Design the piston rod of the outside cylinder that extends a boom's last section. Yearly need: 150.

At the piston end:
- piston 38 mm long, threaded M20 × 2.5, with a plain mouth for an O-ring against the rod's shoulder

Along its length:
- gland, seals and wiper for a 25 mm rod, 54 mm long in all
- stroke 500 mm; when closed, the far shoulder stands 15 mm outside the gland

At the far end:
- a stack of two washers and a sleeve, 32.6 mm long with holes of 16.5 to 17 mm, held by an M16 lock nut. The stack floats in the boom's lug and gives the rod no side support.
- the nut must be tightened without gripping the sealing surface

Forces: 25 kN pushing, 15 kN pulling. Rain and grit reach the rod.

Since the far end floats, the rod must resist buckling like a pole held only at the gland. At 24.94 mm diameter and 515 mm out, that load is π² × 206,000 × 18,990 / (2 × 515)² = 36 kN, against a push of 25.

S355 bar is stiff and strong enough. It is turned at the ends, ground, and hard chromed against grit and rust. Between shoulders it measures 54 + 500 + 15 = 569 mm.

Each thread ends in a turned neck. The one at the piston, 16.5 mm, makes room for the O-ring. The one at the stud is the weakest section: 15 kN over 123 mm² is 122 MPa. The stud is 54.6 mm long, for the stack and its nut.

Two flats, 22 mm across and 10 mm long from the far shoulder, take a spanner that holds the rod while the nut is tightened. Even when closed, they end 5 mm outside the gland.

A bar through a 6 mm cross hole would be too weak. To keep the stack tight against the pull, the nut needs 0.2 × 15 kN × 16 mm = 48 N m, and about 30 more to turn its locking ring: 80 in all. Even held at both ends, the bar would take 40 N m on a section modulus of 21 mm³, which is 1,900 MPa, and bend. The nut gets 80 N m and no more, since its 15 kN and the pull's 15 can together put 244 MPa on the stud's neck, and the bar yields at 345.

The part in build123d (millimetres):

```python
"""Stage rod."""

from types import SimpleNamespace
from build123d import *

STAGE = 500
PIN_PLAY = 0.06
SMALL = SimpleNamespace(bore=40, od=50, rod=25, thread=44)
GLAND_IN = 44
GLAND_HEAD = 10
PISTON_L = 38
PISTON_THREAD = 20
STUD_D = 16
STUD_NUT = 22
NECK_DEPTH = 1.75
FLATS = 22
FLATS_L = 10
SMALL_SHOW = 15
ROD_LUG_T = 20
ROD_WASHER_T = 6
ROD_FLOAT = 0.3
PITCH = {3: 0.5, 4: 0.7, 5: 0.8, 6: 1, 8: 1.25, 10: 1.5, 12: 1.75, 16: 2, 20: 2.5}
UP = (Align.CENTER, Align.CENTER, Align.MIN)
CUT = Mode.SUBTRACT


def rod_length(stroke, show):
    return GLAND_IN + stroke + GLAND_HEAD + show


ROD_SLEEVE_L = ROD_LUG_T + 2 * ROD_FLOAT
ROD_GRIP = ROD_SLEEVE_L + 2 * ROD_WASHER_T


def barrel_of(diameter, z0, z1, mode=Mode.ADD):
    with Locations((0, 0, z0)):
        Cylinder(diameter / 2, z1 - z0, align=UP, mode=mode)


def rims(part, diameter, *heights):
    """The circular edges of that diameter at those heights."""
    return [e for e in part.edges().filter_by(GeomType.CIRCLE) if abs(2 * e.radius - diameter) < 0.01 and any(abs(e.arc_center.Z - z) < 0.01 for z in heights)]


def rod_threads(stroke, show, stud=0):
    """Size, from and to of each thread on a rod."""
    length = rod_length(stroke, show)
    return [(PISTON_THREAD, 1 - PISTON_L, -2 * PITCH[PISTON_THREAD])] + ([(STUD_D, length + stud, length + 2 * PITCH[STUD_D])] if stud else [])


ram = SMALL
stroke = STAGE
show = SMALL_SHOW
stud = ROD_GRIP + STUD_NUT

length = rod_length(stroke, show)
with BuildPart() as bar:
    barrel_of(ram.rod - PIN_PLAY, 0, length)
    chamfer(bar.edges().filter_by(GeomType.CIRCLE), 0.5)
    for size, tip, root in rod_threads(stroke, show, stud):
        barrel_of(size - 2 * NECK_DEPTH, *sorted((root, 0 if tip < 0 else length)))
        barrel_of(size, *sorted((tip, root)))
        chamfer(rims(bar, size, tip), 1.5)
    if stud:  # flats for the spanner that holds the rod against its nut
        with Locations(*((hand * FLATS, 0, length - FLATS_L) for hand in (-1, 1))):
            Box(FLATS, ram.rod, FLATS_L, align=UP, mode=CUT)

result = bar.part
```
